- The larger gear of the first reduction in a small motor gearbox, ratio 1:2.5.
- Driven by a 10-tooth brass pinion: module 0.5, 20° pressure angle, profile shift +0.35, face 3 mm wide, centre distance 8.75 mm.
- Sits on a steel spigot, 5.52 mm in diameter (±0.0025) and 2.4 mm long, and must turn with it. The spigot's surface is interrupted by twelve shallow tooth gaps.
- A fixed post of 2.25 mm radius stands 9 mm from the axis.
- Worst torque 0.082 N·m, with the car's wheel forced by hand; 4,400 rpm at full speed.
- Runs in grease. Quantity: 8,000 a year.

The ratio sets 25 teeth. The centre distance is the standard one, so the teeth are shifted in by 0.35 to match the pinion's shift outward. The tip diameter becomes 13.15 mm, which passes the fixed post with about 0.17 mm to spare.

At 8,000 a year a flat gear with a plain bore suits pressing and sintering in steel. The die gives the tooth roots a full round, which a small tooth needs against cracking.

The width is 2.4 mm, the length of the spigot. The tooth force is 0.082/0.00625 = 13 N, or about 40 MPa in one tooth loaded at its tip, so strength doesn't ask for more.

The bore is reamed to 5.5 H6. On the spigot that gives 0.009 to 0.023 mm of interference, which carries the torque without a key. Between bore and tooth root 2.7 mm of metal remains to bear the press fit.

The part in FreeCAD (millimetres):

```python
"""First wheel."""

import math
import FreeCAD as App
import Part
from FreeCAD import Vector

MODULE, BACKLASH = 0.5, 0.04
FIRST_SHIFT = 0.35
FIRST_TEETH = 25
WHEEL_W = 2.4
PINION_SPIGOT = 5.5


def polar(radius, angle):
    return Vector(radius * math.cos(math.radians(angle)), radius * math.sin(math.radians(angle)), 0)


def slope(angle):
    return math.tan(math.radians(angle))


def gear_outline(teeth, shift):
    """Involute teeth of 20 degrees, one centred on +x. A hob rounds the roots by itself; sintered teeth take theirs from the die."""
    pitch_r = MODULE * teeth / 2
    base, tip, root = pitch_r * math.cos(math.radians(20)), pitch_r + MODULE * (1 + shift), pitch_r - MODULE * (1.25 - shift)
    involute = lambda r: math.tan(math.acos(base / r)) - math.acos(base / r)
    thickness = MODULE * (math.pi / 2 + 2 * shift * slope(20)) - BACKLASH
    half = lambda r: math.degrees(thickness / (2 * pitch_r) + involute(pitch_r) - involute(max(r, base)))
    radii, step = (base, (base + tip) / 2, tip), 360 / teeth
    edges = []
    for a in (k * step for k in range(teeth)):
        rising = [polar(r, a - half(r)) for r in radii]
        falling = [polar(r, a + half(r)) for r in reversed(radii)]
        start, end = a + half(base), a + step - half(base)
        edges += [
            Part.Arc(*rising).toShape(),
            Part.LineSegment(rising[-1], falling[0]).toShape(),
            Part.Arc(*falling).toShape(),
            Part.Arc(polar(base, start), polar(root, a + step / 2), polar(base, end)).toShape(),
        ]
    return Part.Face(Part.Wire(edges))


teeth = FIRST_TEETH
shift = FIRST_SHIFT

wheel = gear_outline(teeth, -shift).extrude(Vector(0, 0, WHEEL_W))
wheel = wheel.cut(Part.makeCylinder(PINION_SPIGOT / 2, WHEEL_W))

result = wheel
Part.show(result)
```
